Needed: the front end of a hand desoldering pump, 30,000 a year. It carries the soft tip, seals the barrel and is unscrewed by hand to shake out solder. Distances run forwards from the barrel's front face.

- Barrel: 20 mm outside, M18 × 0.75 inside for 7.5 mm, then a 17.25 mm bore to a stop shoulder 9 mm in. Beyond that the bore is 16.5 mm.
- O-ring, 17 mm bore and 1.5 mm cord, between nose and barrel face, to be squeezed to 1.2 mm however hard the user tightens.
- Spring: 14 mm outside, 12 inside, up to 22.6 N, its front coil seated at 1 mm.
- Cleaning pin on the axis, 1.6 mm thick. Its end stands at 18.05 mm when the pump is cocked and goes to 22.3 mm at full push, where it must show at least 1 mm.
- When cocked, at least 3.1 mm² must stay open round the pin.
- Tip: silicone tube, 2 mm bore, 4 mm outside, pushed on by hand.

Everything here is round and on one axis, so the nose is turned from 6061-T6 bar in two chuckings, tumbled and grey anodised.

A 17 mm sleeve runs past the thread to the barrel's stop. Metal meets metal there and leaves 1.2 mm for the O-ring, which lies in a 17 mm neck.

The spring sits on a flat ring in a 15 mm bore, chamfered at its mouth. Inside that ring, an 11.5 mm drill leaves a 118° point that guides the pin into a 3.5 mm throat. A 2.6 mm duct follows, where the cocked pin rests with π/4 × (2.6² − 1.6²) = 3.3 mm² round it. Only the last 2 mm narrow to the 2.1 mm nozzle.

The spigot ends at 20.6 mm, so the pin comes out by 1.7 mm. It is 4 mm across, which stretches the tube to twice its bore for grip. A 1.5 mm cone down to 2.5 mm lets the tube start.

CAD program (FreeCAD, mm):

```python
"""Nose. z = 0 is the face that bears on the nose ring, 1.2 mm in front of the barrel's front face; z runs backwards, into the barrel."""

import FreeCAD as App
import Part
from FreeCAD import Vector
from math import radians, tan

BODY_D = 20
POINT = 118  # twist drills
THREAD_D = 18
STOP_DEPTH = 9  # shoulder in the front, on which the nose stops and so sets its ring's squeeze
PLUG_L = 6  # over five turns of thread bear
RELIEF_D = 17
PLUG_CHAMFER = 0.5
SEAL_GAP = 1.2  # the nose ring is squeezed to this
RIM_L, RIM_R = 0.6, 0.8
CONE_L, CONE_D, CONE_R = 7.5, 8.4, 0.4
SPOUT_L, SPOUT_ROOT_D, SPOUT_END_D, SPOUT_R = 6.8, 6.8, 5, 0.4
SPIGOT_L, SPIGOT_D = 4.5, 4  # takes silicone tube 2 x 4
SPIGOT_LEAD_L, SPIGOT_END_D = 1.5, 2.5  # cone on which a fresh tube starts
NOSE_PLUG_L = SEAL_GAP + PLUG_L
NOSE_BACK = SEAL_GAP + STOP_DEPTH  # a plain sleeve runs on from the thread to the stop
NOSE_RELIEF_L = 2  # holds the nose ring
NOSE_L = RIM_L + CONE_L + SPOUT_L + SPIGOT_L
SEAT_D, SEAT_DEPTH = 15, 10  # seat of the main spring
FUNNEL_D, FUNNEL_DEPTH = 11.5, 13.5
THROAT_D, THROAT_DEPTH = 3.5, 23.5
DUCT_D, DUCT_DEPTH = 2.6, 27.5  # leaves the tip's whole bore area free round the latched pin
NOZZLE_D = 2.1


def point_length(d):
    return d / 2 / tan(radians(POINT / 2))


def drilled(d, depth):
    """A drilled hole that goes down from z = 0 and ends in the drill's point."""
    length = point_length(d)
    bore = Part.makeCylinder(d / 2, depth, Vector(0, 0, -depth))
    return bore.fuse(Part.makeCone(0, d / 2, length, Vector(0, 0, -depth - length)))


def rim(part, d, z):
    """The round edge of diameter d at height z."""
    circles = [e for e in part.Edges if isinstance(e.Curve, Part.Circle)]
    return [e for e in circles if abs(2 * e.Curve.Radius - d) < 0.01 and abs(e.Curve.Center.z - z) < 0.01]


cone_end = -RIM_L - CONE_L
spout_end = cone_end - SPOUT_L
profile = [
    (0, -NOSE_L), (SPIGOT_END_D / 2, -NOSE_L), (SPIGOT_D / 2, SPIGOT_LEAD_L - NOSE_L),
    (SPIGOT_D / 2, spout_end), (SPOUT_END_D / 2, spout_end),
    (SPOUT_ROOT_D / 2, cone_end), (CONE_D / 2, cone_end), (BODY_D / 2, -RIM_L), (BODY_D / 2, 0),
    (RELIEF_D / 2, 0), (RELIEF_D / 2, NOSE_RELIEF_L), (THREAD_D / 2, NOSE_RELIEF_L),
    (THREAD_D / 2, NOSE_PLUG_L - PLUG_CHAMFER), (RELIEF_D / 2, NOSE_PLUG_L), (RELIEF_D / 2, NOSE_BACK),
    (0, NOSE_BACK),
]
outline = Part.makePolygon([Vector(x, 0, z) for x, z in profile + profile[:1]])
nose = Part.Face(outline).revolve(Vector(0, 0, 0), Vector(0, 0, 1), 360)
nose = nose.makeFillet(SPOUT_R, rim(nose, SPOUT_ROOT_D, cone_end))
nose = nose.makeFillet(CONE_R, rim(nose, CONE_D, cone_end))
nose = nose.makeFillet(RIM_R, rim(nose, BODY_D, -RIM_L))
nose = nose.cut(Part.makeCylinder(SEAT_D / 2, SEAT_DEPTH, Vector(0, 0, NOSE_BACK - SEAT_DEPTH)))
nose = nose.cut(Part.makeCylinder(NOZZLE_D / 2, NOSE_L + NOSE_BACK, Vector(0, 0, -NOSE_L)))
nose = nose.makeChamfer(PLUG_CHAMFER, rim(nose, SEAT_D, NOSE_BACK))  # the spring's coils slide in over it
for d, depth in [(FUNNEL_D, FUNNEL_DEPTH), (THROAT_D, THROAT_DEPTH), (DUCT_D, DUCT_DEPTH)]:
    nose = nose.cut(drilled(d, depth).translated(Vector(0, 0, NOSE_BACK)))

result = nose
Part.show(result)
```
